A driver's ring lug is screwed to this part with M4 at 2 N m, and the part leads the signal, 10 A at its peak, down to a circuit board. Heights count from the module's cooling face. The lid's deck is at 27 mm, with a loose 7 mm square nut below it on the screw's axis. A slot 9.8 mm wide, centred 7.1 mm behind that axis, leads into an epoxy-filled sleeve that ends at 21 mm. The board's top is at 13.1 mm; it is 1.6 mm thick and has two 1.7 mm holes, 5 mm apart. The board is soldered to small pins, so lid movement and pushes on the lug must barely reach it. Yearly need: 60,000.

The lid should take the forces and the board only the current. Shoulders 12 mm wide stop 0.4 mm below the sleeve, where epoxy holds them. Below them, two 1.2 mm slits from opposite sides leave an S-shaped strip of 1.2 × 0.8 mm, which gives as the lid moves. It bends for good at an estimated 13 N, so the tab is folded only after the epoxy has cured.

Two tails, 1.2 × 0.8 mm, measure 1.44 mm across the diagonal and enter the 1.7 mm holes freely. They stand 1.4 mm out below the board for solder.

The tab is 9 mm wide. Its 5 × 6.5 mm eye takes up scatter in the fold but leaves the nut only 20 mm² of contact. At 2 N m the screw pulls 2.5 kN, or 124 MPa, so the copper strip must be half hard.

It is stamped flat from 0.8 mm strip and nickel plated.

CAD program (CadQuery, mm):

```python
"""Signal terminal."""

import cadquery as cq

DECK_Z = 27
SHOULDER_GAP = 0.4  # epoxy fills it, so the shoulders bear on the sleeve and the lid still seats
SIGNAL = dict(t=0.8, w=9, reach=15, hole_at=7.5, hole=(5, 6.5), corner=1, fold=0.8,
              sleeve=6, shoulders=12)  # sleeve length, width over the shoulders
TAIL_W = 1.2
TAIL_L = 3
TAIL_PITCH = 5
LEAF_W = 1.2  # of the S-shaped leg and its two slits; it gives as the lid moves, and spares the board pins' solder
BOARD_Z = 11.5
BOARD_T = 1.6


def screw_tab(tab):
    """Fold and eye on a riser at y = 0. Folded, it lies on z = 0."""
    t, w, r = tab["t"], tab["w"], tab["fold"]
    fold = (
        cq.Workplane("XY", origin=(0, 0, -r))
        .rect(w, t)
        .revolve(90, (0, r + t / 2), (-1, r + t / 2))
    )
    hole = (
        cq.Workplane("XY")
        .circle(tab["hole"][1] / 2)
        .extrude(t)
        .intersect(cq.Workplane("XY").box(tab["hole"][0], tab["reach"], t, centered=(True, True, False)))
        .translate((0, tab["hole_at"] - t / 2, 0))
    )
    eye = (
        cq.Workplane("XY", origin=(0, r + t / 2, 0))
        .box(w, tab["reach"] - r - t, t, centered=(True, False, False))
        .edges("|Z and >Y")
        .fillet(tab["corner"])
        .cut(hole)
    )
    return fold.union(eye)


seat_z = BOARD_Z + BOARD_T
terminal = (
    cq.Workplane("XZ", origin=(0, 0, seat_z))
    .rect(SIGNAL["w"], DECK_Z - SIGNAL["fold"] - seat_z, centered=(True, False))
    .extrude(SIGNAL["t"] / 2, both=True)
    .pushPoints([(0, 0)])
    .rect(SIGNAL["shoulders"], DECK_Z - SIGNAL["sleeve"] - SHOULDER_GAP - seat_z, centered=(True, False))
    .extrude(SIGNAL["t"] / 2, both=True)
    .pushPoints([(-TAIL_PITCH / 2, -TAIL_L / 2), (TAIL_PITCH / 2, -TAIL_L / 2)])
    .rect(TAIL_W, TAIL_L)
    .extrude(SIGNAL["t"] / 2, both=True)
)
slits = (
    cq.Workplane("XZ", origin=(0, 0, seat_z))
    .pushPoints([(-LEAF_W, 1.5 * LEAF_W), (LEAF_W, 3.5 * LEAF_W)])
    .rect(SIGNAL["shoulders"], LEAF_W)
    .extrude(SIGNAL["t"], both=True)
)
terminal = (
    terminal.cut(slits)
    .edges("|Y")
    .edges("not >Z")
    .fillet(SIGNAL["t"] / 2)
    .union(screw_tab(SIGNAL).translate((0, 0, DECK_Z)))
)

result = terminal
```
